The ball screw of a vertical robot axis hangs in this part, which also holds the motor that turns it through a short belt. It bolts to the flat back of a mast by two M5 threads 35 mm apart on one level. From the mast's back and the midpoint of those threads, the screw's axis is 10 mm toward the front and 56.5 mm to the side; the motor's is 35 mm to the rear at the same side distance. The mast's edge is 26.5 mm to that side, and a slide passes 40 mm in front of the mast's back. The screw runs in two 10 x 26 x 8 mm bearings, and a retaining ring and brake are fastened above them by three M3 screws on a 48 mm circle. The motor is 42.3 mm square with M3 holes on a 31 mm square and a 22 mm pilot, and its belt has a fixed length. The screw pulls with up to 360 N. Forty a year.

One piece holds both axes, so their holes are machined 45 mm apart, and assembly only sets the belt's tension. It is milled from an aluminium block 22 mm high in two set-ups.

The bearings drop into a 26.02 mm seat 16 mm deep, exactly the pair's width. The 6 mm left below has a 22 mm hole, whose rim carries the screw's pull. Beside it the block is milled away to a 5 mm web, under which the motor hangs.

The belt can't be shortened, so the motor moves instead: its screw holes are 4.2 mm and the pilot hole 23.2, which gives 0.6 mm either way.

A lug 12 mm thick lies on the mast. At its nearer screw hole, 360 N × 39 mm = 14 N m acts on 953 mm³, or 15 N/mm². The body's side stays 5 mm clear of the mast's edge, but the 4.5 mm fillet at the lug's root comes within 0.5 mm of it. The M5 screws have 0.25 mm of play either way in their holes, so it still clears. The body stays 2 mm clear of the slide.

The part in build123d (millimetres):

```python
"""Screw head. Holds the ball screw's bearing pair and the Z motor.
It is drawn as it is mounted: x runs to the rear, y to the screw's side of the mast, and z up from the underside.
The mast's back lies at x = 90, and the midpoint of its two threads at y = -34.5, z = 11. BACK and FRONT below mean +y and -y"""

import math
from build123d import *

GUIDE_H = 28
MOUNT_WEB = 5
NEMA17_PITCH = 31
NEMA17_PILOT = 22
SEAT_PLAY = 0.02
SLIDE_X = (40, 50)
MAST_X = (SLIDE_X[1] + GUIDE_H, SLIDE_X[1] + GUIDE_H + 12)
MAST_Y = (-61, -8)
MAST_BOLTS = (-52, -17)
SCREW_AT = (80, 22)
SUPPORT_X = 52
LUG_X = 102
TOP_H = 22
Z_BELT_C = 45
Z_BELT_SET = 0.6
Z_MOTOR_AT = (SCREW_AT[0] + Z_BELT_C, SCREW_AT[1])
BRAKE_PCD = 48
RIGHT, LEFT, BACK, FRONT, UP, DOWN = (Vector(v) for v in ((1, 0, 0), (-1, 0, 0), (0, 1, 0), (0, -1, 0), (0, 0, 1), (0, 0, -1)))
STANDING = (Align.CENTER, Align.CENTER, Align.MIN)
CUT = Mode.SUBTRACT
THREADS = {2: (0.4, 2.4, 4.4), 3: (0.5, 3.4, 6.5), 4: (0.7, 4.5, 8), 5: (0.8, 5.5, 10), 6: (1, 6.6, 11), 12: (1.75, 13.5, 20)}  # pitch, clearance hole, counterbore
LEAD_IN = 0.5


def at(origin=(0, 0, 0), z=UP, x=None):
    """A place whose z axis points along z."""
    return Location(Plane(origin, x_dir=x or (BACK if abs(z.X) > 0.9 else RIGHT), z_dir=z))


def span(size, middle=0):
    return middle - size / 2, middle + size / 2


def mean(pair):
    return (pair[0] + pair[1]) / 2


def size_of(pair):
    return pair[1] - pair[0]


def square(pitch, x=0, y=0):
    return [(u, v) for u in span(pitch, x) for v in span(pitch, y)]


def circle(pcd, count, start=0, x=0, y=0):
    turns = [math.radians(start + 360 * k / count) for k in range(count)]
    return [(x + pcd / 2 * math.cos(t), y + pcd / 2 * math.sin(t)) for t in turns]


def block(x, y, z, mode=Mode.ADD):
    with Locations((mean(x), mean(y), mean(z))):
        Box(abs(size_of(x)), abs(size_of(y)), abs(size_of(z)), mode=mode)


def rods(points, way, d, length, mode=Mode.ADD):
    with Locations(*[at(p, way) for p in points]):
        Cylinder(d / 2, length, align=STANDING, mode=mode)


def drill(points, way, d, depth):
    rods(points, way, d, depth, CUT)


def clear(points, way, m, depth, sunk=0):
    """Clearance holes for screws of size m, counterbored by sunk."""
    drill(points, way, THREADS[m][1], depth)
    if sunk:
        drill(points, way, THREADS[m][2], sunk)


def mouth(points, way, d, width):
    """A 45 degree cone at the mouth of each hole of diameter d."""
    with Locations(*[at(p, way) for p in points]):
        Cone(d / 2 + width, d / 2, width, align=STANDING, mode=CUT)


def tap_blind(points, way, m, depth):
    """The thread, and the core hole three pitches deeper."""
    drill(points, way, m, depth)
    drill(points, way, m - THREADS[m][0], depth + 3 * THREADS[m][0])


def seat(points, way, d, depth):
    """A bore with a lead-in."""
    drill(points, way, d, depth)
    mouth(points, way, d, LEAD_IN)


def slab(corners, z, radius=0, plane=Plane.XY, mode=Mode.ADD):
    """An outline with rounded corners, from z[0] to z[1] along the plane's normal. A corner may give its own radius."""
    with BuildSketch(plane.offset(z[0])) as outline:
        Polygon(*[c[:2] for c in corners], align=None)
        for x, y, r in [(*c, radius)[:3] for c in corners]:
            if r:
                fillet(outline.vertices().sort_by_distance((x, y, 0))[0], r)
    extrude(outline.sketch, amount=size_of(z), dir=plane.z_dir, mode=mode)


def screw_support(right, height):
    """A block round the ball screw, with a lug that lies on the mast's back."""
    near, far = span(50, SCREW_AT[1])
    corner = [(LUG_X, near, 5), (right, near)] if right > LUG_X else []
    slab([(MAST_X[1], MAST_Y[0] + 2), (LUG_X, MAST_Y[0] + 2), *corner, (right, far), (SUPPORT_X, far), (SUPPORT_X, near), (MAST_X[1], near, 4.5)], (0, height), 2)
    clear([(LUG_X, y, height / 2) for y in MAST_BOLTS], LEFT, 5, LUG_X - MAST_X[1])


BRAKE_SCREWS = circle(BRAKE_PCD, 3, 60)

right = Z_MOTOR_AT[0] + 23
with BuildPart() as part:
    screw_support(right, TOP_H)
    block((LUG_X, right), (MAST_Y[0], 60), (0, TOP_H - MOUNT_WEB), CUT)
    seat([(*SCREW_AT, TOP_H)], DOWN, 26 + SEAT_PLAY, 16)  # two 6000 bearings
    drill([SCREW_AT], UP, 22, TOP_H)
    drill([Z_MOTOR_AT], UP, NEMA17_PILOT + 2 * Z_BELT_SET, TOP_H)  # the motor shifts in its holes to tension the belt
    drill(square(NEMA17_PITCH, *Z_MOTOR_AT), UP, 3 + 2 * Z_BELT_SET, TOP_H)
    tap_blind([(SCREW_AT[0] + x, SCREW_AT[1] + y, TOP_H) for x, y in BRAKE_SCREWS], DOWN, 3, 10)

result = part.part
```
